This is the straight middle of a small pressure tank for concentrated hydrogen peroxide, on a flying test rig.

Lengths run from its lower edge.

- A dome closes each end; the domes' rims are 228 mm apart. They will be turned to whatever section and weld edge the shell has.
- A split clamp ring bored 150 mm holds the tank from 121 to 165 mm.
- The domes are welded on from outside, by hand, with gas inside. The joint must be open to X-ray and leave no crevice where peroxide could sit.
- Working pressure is 37.5 bar and proof pressure 68 bar. At proof the hoop stress may reach two thirds of yield.
- The wetted surface must not decompose the liquid.
- The tank flies, so weight counts.
- Two a year, with no rolling or forming tools to hand.

Stainless 316, passivated after welding, suits the peroxide and welds well. At two a year I turn and bore the shell from hollow bar, one half from each end. That also makes it round for the ring and leaves no seam along its length.

The ring fixes the outside at 150 mm, so the wall is the choice. At 4 mm the proof pressure gives 6.8 MPa x 73 / 4 = 124 MPa. Two thirds of the 205 MPa yield is 137 MPa. A 3 mm wall would reach 167 MPa, so the lighter shell fails the limit.

Each end has a 1 mm root face at the bore and a bevel from there to the outside, 2 mm deep along the axis. With the same edge on the dome this makes a V that a torch fills from outside right through to the bore. There is no backing ring or spigot inside, so no crevice is left, and an X-ray sees a plain butt joint.

CAD program (FreeCAD, mm):

```python
"""Shell."""

import FreeCAD as App
import Part
from FreeCAD import Vector

SHELL_D, SHELL_Z, SHELL_TOP = 150, 70, 316
SHELL_WALL = 4
SEAM = 9
SEAM_ROOT = 1
SEAM_BEVEL = 2
SHELL_L = SHELL_TOP - SHELL_Z - 2 * SEAM

SHELL_R, BORE_R = SHELL_D / 2, SHELL_D / 2 - SHELL_WALL

bottom = Part.makeCone(BORE_R + SEAM_ROOT, SHELL_R, SEAM_BEVEL)
middle = Part.makeCylinder(SHELL_R, SHELL_L - 2 * SEAM_BEVEL, Vector(0, 0, SEAM_BEVEL))
top = Part.makeCone(SHELL_R, BORE_R + SEAM_ROOT, SEAM_BEVEL, Vector(0, 0, SHELL_L - SEAM_BEVEL))
outside = bottom.multiFuse([middle, top])
inside = Part.makeCylinder(BORE_R, SHELL_L)

result = outside.cut(inside).removeSplitter()
Part.show(result)
```
